A robot's upper arm is two flat plates under a sheet cover. When the robot swings sideways, up to 40 N·m twists the arm about its length. Join the plates so that they resist it.

Datum: shoulder axis, x toward the elbow, y toward the arm's back, z across from the middle.

- Plates: inner faces at z = ±42, edges at y = -36 and 10. Each has M4 countersunk holes at (139.4, -25.8), (170.4, -3.7) and (108.9, 1.6), and 4 mm dowel holes at (158.2, -12.4) and (116.8, -8.7).
- Cover: 1.5 mm sheet, inside face at y = 12, from x = 70 to 188. It has M4 clearance holes at x = 104 and 180, each at z = -34, -4.5 and 34.
- The forearm folds up between the plates, to 35° from the upper arm. Its underside then lies on a line from (136, -36) to (187, 0): stay behind that line, and above y = -36.
- Keep it light; it moves with the arm. 200 needed yearly.

Two open plates twist easily, and a single flat wall between them would leave the section open. I use two legs at right angles that meet at the plates' lower edge and both reach the cover's back. With that sheet they form a closed triangular tube across the arm. The front leg slopes at 35.5°, almost as the folded forearm does, and clears it by 2 mm.

It is milled from one block of 6061, so the corner between the legs needs no joint. The legs are 8 mm thick at the corner, enough for M4 threads and 4 mm dowels in their ends. Both tips are cut parallel to the cover and take three M4 each.

Two slots, 58 × 16 mm, take 39 g out of the front leg. The inside corners have a 6.5 mm radius, which suits a stout cutter. The dowels hold position in each plate, and the screws clamp.

CAD program (FreeCAD, mm):

```python
"""Web. Its origin is the lower corner, at (132, -36) from the shoulder axis; x runs up the slotted front leg, 35.5 degrees from the arm's x, and z is the arm's."""

import math
import FreeCAD as App
import Part
from FreeCAD import Vector

PITCH = {3: 0.5, 4: 0.7, 5: 0.8, 6: 1.0, 8: 1.25}
LEAD_IN = 0.3
DRILL_POINT = 118
PRESS = 0.02
BACK = Vector(0, 1, 0)


def spin(points):
    """Revolves a half section of (radius, z) points about z."""
    half = Part.makePolygon([Vector(r, 0, z) for r, z in points + points[:1]])
    return Part.Face(half).revolve(Vector(0, 0, 0), Vector(0, 0, 1), 360)


def blind_holes(wall, first, floor, at, out):
    """A cutter at each hole, z pointing out of it; first is the radius of the drill that goes first."""
    deep = wall[-1][1]
    point = floor - first / math.tan(math.radians(DRILL_POINT / 2))
    tool = spin([(0, 0), *wall, (first, deep), (first, floor), (0, point)])
    turn = App.Rotation(Vector(0, 0, 1), out)
    return [tool.transformed(App.Placement(p, turn).toMatrix()) for p in at]


def tapped(d, at, out, depth):
    first = round(d - PITCH[d], 1) / 2
    return blind_holes([(d / 2, 0), (d / 2, -depth)], first, -depth - 3 * PITCH[d], at, out)


def reamed(d, at, out, depth):
    r, first = d / 2, round(d - 0.2, 1) / 2
    return blind_holes([(r + LEAD_IN, 0), (r, -LEAD_IN), (r, -depth)], first, -depth - 1, at, out)


def polar(radius, angle, about=(0, 0)):
    return (about[0] + radius * math.cos(math.radians(angle)), about[1] + radius * math.sin(math.radians(angle)))


def swung(point, angle, about=(0, 0)):
    return polar(point[1], angle + 90, polar(point[0], angle, about))


def on(z, points):
    return [Vector(x, y, z) for x, y in points]


SHEET, BEND_R = 1.5, 1.5
LANE_Y = -7.5
CLIP_REACH = 12
CLIP_Y = LANE_Y + CLIP_REACH
UPPER_Y = 42
ARM_BACK = 10
ARM_BELLY = -36
UPPER_COVER_TOP = ARM_BACK + 0.5 + BEND_R + SHEET
WEB_FROM, WEB_ANGLE, WEB_L, WEB_T, WEB_SLOTS, WEB_SLOT = (132, ARM_BELLY), 35.5, 68, 8, (19.5, 50), (58, 16)
WEB_SEAT, WEB_TIPS, WEB_R = UPPER_COVER_TOP - SHEET, ((92, 107.6), (169.5, 185)), 6.5  # the tips' faces, along the arm
WEB_BOLTS, WEB_DOWELS = [(12, WEB_T / 2), (50, WEB_T / 2), (3, 44)], [(35, WEB_T / 2), (3.5, 31)]  # along the slotted leg and along the rib
WEB_SEAT_BOLTS = [(x, y) for x in (180, 104) for y in (CLIP_Y, -34, 34)]  # along the arm and across it; the first screw also holds a cable clip on top of the cover


def on_web(x, y):
    """A point of the arm, as it lies on the web."""
    return swung((x - WEB_FROM[0], y - WEB_FROM[1]), -WEB_ANGLE)


WEB_ENDS = []
for s in (-1, 1):
    WEB_ENDS += tapped(4, on(s * UPPER_Y, WEB_BOLTS), Vector(0, 0, s), 7.5)
    WEB_ENDS += reamed(4 - PRESS, on(s * UPPER_Y, WEB_DOWELS), Vector(0, 0, s), 7)
WEB_SEATS = tapped(4, [Vector(*on_web(x, WEB_SEAT), -y) for x, y in WEB_SEAT_BOLTS], Vector(*polar(1, 90 - WEB_ANGLE), 0), 7.6)


def web_outline():
    """x runs along the slotted leg and y along the rib."""
    (rib_out, rib_in), (tip_in, tip_out) = ([Vector(*on_web(x, WEB_SEAT), 0) for x in tip] for tip in WEB_TIPS)
    y = WEB_T + WEB_R
    mid = WEB_R * math.sqrt(0.5)
    tip_x, rib_x = tip_in.x - WEB_R, rib_in.x + WEB_R
    tip_arc = [Vector(tip_in.x, y, 0), Vector(tip_x + mid, y - mid, 0), Vector(tip_x, WEB_T, 0)]
    rib_arc = [Vector(rib_x, WEB_T, 0), Vector(rib_x - mid, y - mid, 0), Vector(rib_in.x, y, 0)]
    edges = Part.makePolygon([rib_in, rib_out, Vector(0, 0, 0), Vector(WEB_L, 0, 0), tip_out, tip_in, tip_arc[0]]).Edges
    edges += [
        Part.Arc(*tip_arc).toShape(),
        Part.LineSegment(tip_arc[2], rib_arc[0]).toShape(),
        Part.Arc(*rib_arc).toShape(),
        Part.LineSegment(rib_arc[2], rib_in).toShape(),
    ]
    return Part.Face(Part.Wire(edges))


def web_slots():
    length, width = WEB_SLOT
    r, h = width / 2, (length - width) / 2
    slots = []
    for x in WEB_SLOTS:
        a, b = Vector(x + r, 0, h), Vector(x - r, 0, h)
        c, d = Vector(x - r, 0, -h), Vector(x + r, 0, -h)
        slots.append(Part.Face(Part.Wire([
            Part.Arc(a, Vector(x, 0, h + r), b).toShape(),
            Part.LineSegment(b, c).toShape(),
            Part.Arc(c, Vector(x, 0, -h - r), d).toShape(),
            Part.LineSegment(d, a).toShape(),
        ])))
    return slots


web = web_outline().translated(Vector(0, 0, -UPPER_Y)).extrude(Vector(0, 0, 2 * UPPER_Y))
for slot in web_slots():
    web = web.cut(slot.extrude(BACK * (WEB_T + WEB_R)))
for hole in WEB_ENDS + WEB_SEATS:
    web = web.cut(hole)

result = web
Part.show(result)
```
